This bracket hangs one side of a drone's battery tray on a leg. One shape should serve left and right.

Datum: the point on the leg's axis where a 3 mm cross hole runs fore and aft.

- The leg is a thin carbon tube, 18 mm in diameter, leaning 12.5° with its top inboard. It mustn't be crushed or slip.
- A cable tie begins 11 mm down the leg.
- The tray has two round ears of 9 mm with M3 threads. Their upright faces lie 18.9 mm inboard of the datum, 28.1 mm below it and 14 mm fore and aft. They stand 1.5 mm out from the tray's wall.
- The tray slides in from behind and should rest in place while its screws go in.
- Load at 3 g: 62 N down and about 2 N m tipping the tray's tail down.
- Outdoors; 240 a year.

A slanted tube and an upright face meet here, which is awkward to machine but free in powder-printed PA12. The volume doesn't call for a mould.

A split collar, 18 mm long with a 2.5 mm wall, grips the tube. A screw across its 1.2 mm slit closes it gently. Friction on a thin tube is uncertain, so a 3 mm pin passes through collar and leg. If the pin carries all 62 N, it presses on the two collar walls with 62 / (2 x 2.5 x 3) = 4 MPa.

A 3 mm plate takes the tray's two screws, 28 mm apart, which resist the tipping. A web 7 mm wide joins it to the collar. A ledge stands 1.2 mm out under the ears, so the tray slides in on it and rests there.

The shape is symmetrical fore and aft, with a nut pocket on both lugs, so it fits either leg.

The model, in OpenSCAD:

```openscad
// Tray hanger.

$fn = 96;
eps = 0.01;

M3_CLEAR = 3.4;
LEAD_IN = 0.4;
NUT_POCKET = 5.8;  // a printed hexagon that keeps an M3 nut from turning
NUT_SUNK = 1.5;
SPRING_PIN_D = 3;
TUBE_D = 18;
SKID_X = 131;
SKID_Z = 12;
LEG_SPLAY = 12.5;
SLIT = 1.2;
COLLAR_AT = 123;
COLLAR_L = 18;
COLLAR_D = 23;
COLLAR_LUG = 6;
COLLAR_SCREW = 14.5;
COLLAR_X = SKID_X - COLLAR_AT * sin(LEG_SPLAY);
COLLAR_Z = SKID_Z + COLLAR_AT * cos(LEG_SPLAY);
TRAY_Z = 91;
TRAY_EAR_X = 85.5;
TRAY_EAR_Y = 14;
TRAY_EAR_Z = 13;
TRAY_EAR_D = 9;
HANGER_T = 3;

face = TRAY_EAR_X - COLLAR_X;
screw_z = TRAY_Z + TRAY_EAR_Z - COLLAR_Z;

// A whole outline from its +x half.
function both_sides(half) =
    concat(half, [for (i = [len(half) - 1 : -1 : 0]) [-half[i][0], half[i][1]]]);

module rounded(outline, radius) {
    offset(r = radius) offset(delta = -radius) polygon(outline);
}

// Chamfers the mouth of a bore at the origin, whose z points out of it.
module lead_in(d) {
    translate([0, 0, -2 * LEAD_IN])
        cylinder(h = 2 * LEAD_IN + eps, r1 = d / 2 - LEAD_IN, r2 = d / 2 + LEAD_IN + eps);
}

// The room for an M3 nut, sunk in a face whose normal is z.
module nut_pocket() {
    translate([0, 0, -NUT_SUNK])
        cylinder(h = NUT_SUNK + 6, r = NUT_POCKET / 2 / cos(30), $fn = 6);
}

module plate() {
    translate([face, 0, 0]) rotate([90, 0, 90]) linear_extrude(HANGER_T)
        difference() {
            rounded(both_sides([
                [TRAY_EAR_Y + 5, screw_z - 6.5],
                [TRAY_EAR_Y + 5, screw_z + 5],
                [8, 2]
            ]), 3);
            for (side = [-1, 1])
                translate([side * TRAY_EAR_Y, screw_z]) circle(d = M3_CLEAR);
        }
    // the ledge that the tray's ears slide in on
    translate([face, 0, screw_z - TRAY_EAR_D / 2 - 1])
        cube([2.4, 2 * TRAY_EAR_Y + 4, 2], center = true);
}

module rib() {
    rotate([90, 0, 0]) linear_extrude(7, center = true)
        polygon([
            [face + 1, screw_z],
            [face + HANGER_T + 1, screw_z],
            [-7.5, -11],
            [-5, 5],
            [face + 1, 1]
        ]);
}

module collar() {
    cylinder(h = COLLAR_L, d = COLLAR_D, center = true);
    translate([COLLAR_SCREW - 1, 0, 0])
        cube([11, 2 * COLLAR_LUG, 10], center = true);
}

module collar_cuts() {
    cylinder(h = 80, d = TUBE_D, center = true);
    translate([12, 0, 0])
        cube([20, SLIT, 2 * COLLAR_L], center = true);
    translate([0, 0, COLLAR_L / 2]) lead_in(TUBE_D);
    rotate([90, 0, 0]) {
        cylinder(h = 2 * COLLAR_D, d = SPRING_PIN_D, center = true);
        translate([COLLAR_SCREW, 0, 0])
            cylinder(h = 30, d = M3_CLEAR, center = true);
    }
    for (side = [-1, 1])
        translate([COLLAR_SCREW, side * COLLAR_LUG, 0])
            rotate([-side * 90, 0, 0]) nut_pocket();
}

difference() {
    union() {
        plate();
        rib();
        rotate([0, -LEG_SPLAY, 0]) collar();
    }
    rotate([0, -LEG_SPLAY, 0]) collar_cuts();
}
```
